A rail shuttle finds its home position when an inductive sensor passes over a fixed flag beside the track. Design that flag. It is held by one M8 bolt on the outer face of the front rail, in a hole 47 mm above the ground. The M18 sensor looks straight down, 86.5 mm out from that face and nominally 25 mm along the rail from the bolt. Its face is 30 mm above the ground, and it detects steel at up to 8 mm. The shuttle passes at 188 mm/s, and home must be adjustable by about 25 mm each way. Roller flanges sweep close to the rail's outer face, down to 63 mm above the ground. The flag lives outdoors in dust and rain; 200 are needed a year.

The sensor needs steel at a steady gap, so the flag is one strip of 2 mm DC01, laser-cut and bent once. It is powder coated, because bare steel would rust here.

The level leg's top is 25 mm above the ground. That leaves 5 mm to the sensor, inside its 8 mm range with room for sag. The leg reaches 100 mm out. The sensor's far edge is at 86.5 + 9 = 95.5 mm, so its whole face is covered. At 125 mm wide, the leg stays under a passing point for 125 / 188 = 0.66 s.

The upright leg ends 60 mm above the ground, 3 mm below the roller flanges. Its slot is 60 x 9 mm and lies along the rail, so the flag shifts about 25 mm each way on its one bolt.

The part in CadQuery (millimetres):

```python
"""Home plate."""

import cadquery as cq

CLEAR = {3: 3.4, 4: 4.5, 5: 5.5, 6: 6.6, 8: 9}  # clearance holes
TIE_H = 25
RAIL_SLOT_Z = 47
PLATE_T, PLATE_TOP, PLATE_SLOT = 2, 60, 60  # the slot lets the flag shift along the rail, to set home
HOME_PLATE = (125, 100, TIE_H)


def marker_plate(width, reach, face):
    """The steel flag that an inductive sensor of the shuttle finds; its heights are from the floor."""
    t = PLATE_T
    bottom, bend = face - t, 2 * t  # the inside radius of the bend is t
    plate = (
        cq.Workplane("YZ")
        .moveTo(0, PLATE_TOP)
        .lineTo(0, bottom + bend)
        .tangentArcPoint((bend, bottom), relative=False)
        .lineTo(reach, bottom)
        .lineTo(reach, face)
        .lineTo(bend, face)
        .tangentArcPoint((t, bottom + bend), relative=False)
        .lineTo(t, PLATE_TOP)
        .close()
        .extrude(width / 2, both=True)
    )
    slot = cq.Workplane("XZ").center(0, RAIL_SLOT_Z).slot2D(PLATE_SLOT, CLEAR[8]).extrude(-t)
    return plate.cut(slot)


result = marker_plate(*HOME_PLATE)
```
